- Sliding vane that divides the first chamber of a rotary vacuum pump; 4,800 a year.
- Chamber: ground iron, 74 long, bore 88. The rotor is 76 across and turns 5.96 off the bore's centre at 1,720 rpm.
- Slot in the rotor: hardened steel, 8 wide, 25.5 deep, open at both ends. The vane must go in completely and come out by 12 each turn.
- Springs: two, 4.5 outside, 20 to each side of the chamber's middle, push on the vane's foot.
- Load: up to 1.5 bar across the part that stands out, 12 × 74 × 0.15 = 133 N.
- Surroundings: a film of mineral oil, water and solvent vapour, 5 to about 90 °C.

The vane rubs on iron all day, and centrifugal force presses it there. I mill it from phenolic laminate. Fully out, its 19 g press with about 23 N (0.019 × 180² × 0.0375 m); a steel vane would press with more than 130 N.

It is 25 high, so 13 stays in the slot at full stroke. The gas load bends it at the slot's mouth with 133 × 6 = 800 N·mm. On a section 73.75 long and 7.9 thick that is about 1 MPa.

The thickness of 7.9 leaves 0.1 in the slot. The length is 73.75, 0.25 less than the chamber, because laminate grows more than iron when hot or wet, and a vane that jams endwise would stop sealing.

The tip is a full half-round. The vane leans up to 8.6° to either side of square to the bore, and a round tip keeps one line of contact throughout. Two holes in the foot, 4.8 wide and 6 deep, hold the springs.

The model, in build123d:

```python
"""Long vane. The centre of its round tip lies on the z axis."""

from build123d import *

LONG = 74
SHORT = 22
VANE_PLAY = 0.1
VANE_END_PLAY = {LONG: 0.25, SHORT: 0.1}
VANE_T = 8
VANE_H = 25
SPRING_HOLE = 4.8
SPRING_SEAT = {LONG: 6, SHORT: 18}
SPRING_SPAN = 40
ADD = Mode.ADD
CUT = Mode.SUBTRACT


def across(x):
    return Plane.YZ.offset(x)


def rise(plane, sketch, length, taper=0, mode=ADD):
    """Extrudes a sketch from a plane, with its normal or against it; the draft narrows it."""
    solid = extrude(sketch, abs(length), dir=(0, 0, 1), taper=taper, mode=Mode.PRIVATE)
    add(plane * (solid if length > 0 else solid.mirror(Plane.XY)), mode=mode)


def bosses(plane, spots, d, length, taper=0, mode=ADD):
    with BuildSketch() as sketch:
        with Locations(*spots):
            Circle(d / 2)
    rise(plane, sketch.sketch, length, taper, mode)


def holes(plane, spots, d, depth, taper=0):
    bosses(plane, spots, d, depth, taper, CUT)


def spring_places(length):
    return [0] if length == SHORT else [-SPRING_SPAN / 2, SPRING_SPAN / 2]


length = LONG

t = VANE_T - VANE_PLAY
with BuildPart() as part:
    with BuildSketch():
        Circle(t / 2)
        Rectangle(VANE_H - t / 2, t, align=(Align.MAX, Align.CENTER))
    extrude(amount=(length - VANE_END_PLAY[length]) / 2, both=True)
    holes(across(t / 2 - VANE_H), [(0, z) for z in spring_places(length)], SPRING_HOLE, SPRING_SEAT[length])

result = part.part
```
